- Link between a pipette's thumb button and its screw spindle: it pushes and turns the spindle. Heights in mm from the spindle's shoulder, at rest at full volume.
- Spindle: 8 across, with a stub 6 across and 6 high, two flats 5 apart, and a 1.8 pilot hole in its end.
- Sprung stop sleeve: floor at 3.2, with a 9.5 bore narrowing to 9.3 below, and a 12.1 cup above. This part must land on the floor after 15 of travel, then push it 2.5 further.
- Fixed flange below: 9.6 hole. Under it a nut, top at -12.3, must stop this part when the spindle is screwed down.
- Guide: bore 11.76 at 16.2, widening to 11.9 at 23.7.
- Button cap: socket 16.6 across at 45.4, narrowing to 16.18 at 50.2, with a 16.2 bead below, and a hexagon 11.52 across flats reaching 3 down.
- Loads: 35 N push, 50 N mm turn.
- 100,000 yearly.

One height matters most: the shoulder that lands on the stop sleeve. The floor lies at 3.2 mm and the stroke is 15 mm, so the shoulder is at 18.2 mm.

Below it, a nose of 9.3 mm passes sleeve and flange and ends on the spindle's shoulder, where it can also meet the nut. It tapers to 8.95 mm, as the sleeve's bore does. Above it, the stem grows from 11.3 to 11.8 mm and runs in the guide. The landing ring, 9.5 to 11.3 mm across, has about 29 mm², so 35 N gives 1.2 MPa.

Acetal slides well without grease. The mould parts under the head, so no seam runs along the stem. A core from the top leaves walls of 1.7 to 1.9 mm in nose and stem.

A socket with flats 5.16 mm apart turns the spindle. Under the core, a 1.8 mm floor with a 2.5 mm hole takes a 2.2 mm tapping screw. The 16.6 mm head sits over the cap's bead, and its 11.66 mm hexagon takes the cap's drive.

The part in FreeCAD (millimetres):

```python
"""Knob."""

import math

import FreeCAD as App
import Part
from FreeCAD import Vector

DRAFT = 0.55
GATE_FLAT = 0.6
PITCH = 0.75
TURNS = 16
SPARE = 0.3  # the screw runs on past the largest and the smallest volume
FLANGE = (92, 94)
CAL_FOOT = 120.5
NOSE_HOLE = 9.6
STUB_D, STUB_FLATS, STUB, KNOB_FLOOR = 6, 5, 6, 1.8
NOSE = FLANGE[0] + TURNS * PITCH + SPARE
LANDING = CAL_FOOT + 2
STEM_D = 11.8
CAP_FOOT = 148.5
HEAD_D = 16.6
HEAD = (1.2, 6)
DRIVE = 11.6


def taper(length):
    """What draft adds to a diameter over this length."""
    return 2 * length * math.tan(math.radians(DRAFT))


def turned(*outline):
    """Revolves an outline about the axis; a corner is (diameter, z) or (diameter, z, radius)."""
    points = [Vector(d / 2, 0, z) for d, z, *_ in outline]
    edges = []
    last = points[-1]
    for i, corner in enumerate(outline):
        start = end = points[i]
        if len(corner) == 3:
            radius = corner[2]
            back = (points[i - 1] - points[i]).normalize()
            ahead = (points[i + 1] - points[i]).normalize()
            half = back.getAngle(ahead) / 2
            start = points[i] + back * (radius / math.tan(half))
            end = points[i] + ahead * (radius / math.tan(half))
            middle = points[i] + (back + ahead).normalize() * (radius / math.sin(half) - radius)
        edges.append(Part.LineSegment(last, start).toShape())
        if len(corner) == 3:
            edges.append(Part.Arc(start, middle, end).toShape())
        last = end
    return Part.Face(Part.Wire(edges)).revolve(Vector(0, 0, 0), Vector(0, 0, 1), 360)


def gate_flat(d, parting, end):
    """A flat at +X, in which the gate's vestige stands clear of the bore round it."""
    x = d / 2 - GATE_FLAT
    side = Part.Face(Part.makePolygon([
        Vector(x, -d, parting),
        Vector(x - taper(abs(end - parting)) / 2, -d, end),
        Vector(d, -d, end),
        Vector(d, -d, parting),
        Vector(x, -d, parting),
    ]))
    return side.extrude(Vector(0, 2 * d, 0))


def hexagon(flats, z):
    """A hexagon's wire, by the width across its flats, with a corner at +X."""
    radius = flats / 2 / math.cos(math.radians(30))
    points = [Vector(radius * math.cos(math.radians(a)), radius * math.sin(math.radians(a)), z)
              for a in range(0, 360, 60)]
    return Part.makePolygon(points + points[:1])


landing, head, top = (z - NOSE for z in (LANDING, CAP_FOOT + HEAD[0], CAP_FOOT + HEAD[1]))
seat, nose_d = STUB + 0.2 + KNOB_FLOOR, NOSE_HOLE - 0.3

collar = head - 1.8
knob = turned((0, 0), (nose_d - taper(landing), 0), (nose_d, landing, 0.15), (STEM_D - taper(collar - landing), landing), (STEM_D, collar, 1), (14.6, collar), (15, head, 0.3),
              (HEAD_D, head), (HEAD_D - 0.38, top - 0.5), (HEAD_D - 1.2, top), (0, top))

# hexagon that the cap drives
depth = top - head - 0.5
drive = DRIVE + 0.06
knob = knob.cut(Part.makeLoft([hexagon(drive, top), hexagon(drive - taper(depth), top - depth)], True, True))
knob = knob.cut(gate_flat(HEAD_D, head, top))

# cored from the top, down to the screw's seat
knob = knob.cut(turned((0, 0), (2.5, 0), (2.5, seat), (5.4, seat, 0.4), (5.7, landing + 1.6), (7.9, landing + 2.6, 0.8), (8.5, top), (0, top)))

# socket on the spindle's flats
depth = seat - KNOB_FLOOR
radius = STUB_D / 2 + 0.09
y = (STUB_FLATS + 0.16) / 2
draft = taper(depth) / 2
socket = Part.makeCone(radius, radius - draft, depth).rotated(Vector(0, 0, 0), Vector(0, 0, 1), 90)
flats = Part.Face(Part.makePolygon([
    Vector(-STUB_D, -y, 0),
    Vector(-STUB_D, y, 0),
    Vector(-STUB_D, y - draft, depth),
    Vector(-STUB_D, draft - y, depth),
    Vector(-STUB_D, -y, 0),
])).extrude(Vector(2 * STUB_D, 0, 0))
knob = knob.cut(socket.common(flats))

result = knob
Part.show(result)
```
